A robot arm that is hired out to dusty halls needs two identical electrical boxes, 800 a year, one on its base and one on its column. From the centre of the back face, each is held by four M8 screws at 176 × 44 mm, lets a harness through the back, on the column by a bulkhead connector (body 94 × 44, two M4 screws 116 apart), and is closed by a gasketed lid with four M6 screws at 194 × 114. The column's box also holds a 150 × 76 circuit board on four M3 spacers, 45 tall and set at 140 × 66, with plugs and leads that stand 25 above the board.

Both places get the same casting, drilled for every use, so there is one pattern and one spare. It is aluminium A356, sand-cast with its mouth up, then faced across the rim so that the gasket has a flat land.

The board's top lies 8 + 45 + 1.6 = 54.6 above the back face. A depth of 100 leaves 45 for its plugs and leads. Outside it measures about 220 × 140. The walls thin from about 10 at the floor to 5.5 at the mouth, which lets the pattern draw. Round bosses in the corners take the M6 lid screws, tapped 14 deep, so the lid's screw holes do not open into the room. The floor is 8 thick, enough to tap M3 and M4 straight through it, and a 100 × 50 window passes the connector's body.

The back has to keep dust out as well as the lid does. On the base the window opens to two 40 holes, one with a cable of 22 and an earth lead of 5 loose in it, the other with a cable of 12. Each hole gets a slit rubber grommet, one with ways for 22 and 5, the other for 12. They are plain plugs without a flange, pressed into the holes, which come within 3 of the window's ends. The back is left as cast and would not seal on its seat by itself, so it is bedded in neutral-cure silicone sealant. This covers the whole back round the window, as dust from inside the column could otherwise creep under it to the M8 screws' holes, and it also closes the M3 and M4 holes that the base's box leaves empty. The same sealant goes under the flange of the column's connector. A box that is replaced has to be cut free, and the spare bedded afresh.

The model, in FreeCAD:

```python
"""Junction box."""

import math
import FreeCAD as App
import Part
from FreeCAD import Vector


def corners(x, y):
    return [(x, y), (-x, y), (-x, -y), (x, -y)]


# holes: spots, d, start, end, tap
draft = math.tan(math.radians(1.5))
box_size = (220, 140, 100)
box_wall = 5
box_floor = 8
box_window = (100, 50)  # the whole back round it is bedded in sealant
box_holes = (corners(88, 22), 9, box_floor, 0, None)
lid_taps = (corners(97, 57), 6, box_size[2], box_size[2] - 18, box_size[2] - 14)
standoff_taps = (corners(70, 33), 3, box_floor, 0, 0)
insert_taps = ([(-58, 0), (58, 0)], 4, box_floor, 0, 0)
pitches = {3: 0.5, 4: 0.7, 5: 0.8, 6: 1, 8: 1.25, 10: 1.5, 12: 1.75, 16: 2}


def outline(arcs, z):
    """A closed wire through arcs (x, y, radius, start angle, end angle), with lines across the gaps."""
    ends = []
    for x, y, r, a, b in arcs:
        angles = [math.radians(t) for t in (a, (a + b) / 2, b)]
        ends.append([Vector(x + r * math.cos(t), y + r * math.sin(t), z) for t in angles])
    edges = []
    for i, points in enumerate(ends):
        edges.append(Part.Arc(*points).toShape())
        following = ends[(i + 1) % len(ends)][0]
        if points[2].distanceToPoint(following) > 1e-5:
            edges.append(Part.LineSegment(points[2], following).toShape())
    return Part.Wire(edges)


def drill(shape, *groups):
    """Cuts like holes along z, from start to end. Threaded ones are tapped as far as tap."""
    cutters = []
    for spots, d, start, end, tap in groups:
        mouth, r = start + 0.5, d / 2
        bottom = end if tap is None else tap
        for x, y in spots:
            cutters.append(Part.makeCylinder(r, mouth - bottom, Vector(x, y, bottom)))
            if bottom > end:
                cutters.append(Part.makeCylinder(r - pitches[d] / 2, bottom - end, Vector(x, y, end)))
    return shape.cut(cutters)


def pad(size, radius, levels):
    """A rounded rectangle carried through levels (z, inset)."""
    centres = corners(size[0] / 2 - radius, size[1] / 2 - radius)
    wires = []
    for z, inset in levels:
        arcs = [(x, y, radius - inset, 90 * i, 90 * i + 90) for i, (x, y) in enumerate(centres)]
        wires.append(outline(arcs, z))
    return Part.makeLoft(wires, True, True)


def pocket_outline(z, growth):
    """The inside of the walls, running round the lid screw bosses."""
    boss, blend = 11, 4
    # the blends' centres line up with the screws
    x0 = box_size[0] / 2 - 2 * box_wall + 1 - blend
    y0 = box_size[1] / 2 - 2 * box_wall + 1 - blend
    reach = boss + blend
    arcs = []
    for i, (x, y) in enumerate(corners(x0, y0)):
        turn = 90 * i
        first, last = math.radians(turn - 90), math.radians(turn - 180)
        arcs += [
            (x + reach * math.cos(first), y + reach * math.sin(first), blend + growth, turn, turn + 90),
            (x, y, boss - growth, turn - 90, turn - 180),
            (x + reach * math.cos(last), y + reach * math.sin(last), blend + growth, turn, turn + 90),
        ]
    return outline(arcs, z)


def box_casting(stock=0):
    top = box_size[2] + stock
    box = pad(box_size[:2], 16, [(0, -1), (top, top * draft - 1)])
    growth = top * math.tan(math.radians(1.2))
    pocket = Part.makeLoft([pocket_outline(box_floor, 0), pocket_outline(box_floor + top, growth)], True, True)
    window = pad(box_window, 8, [(0, 0), (box_floor, -0.3)])
    return box.cut(pocket).cut(window)


box = drill(box_casting(), box_holes, lid_taps, standoff_taps, insert_taps)

result = box.removeSplitter()
Part.show(result)
```
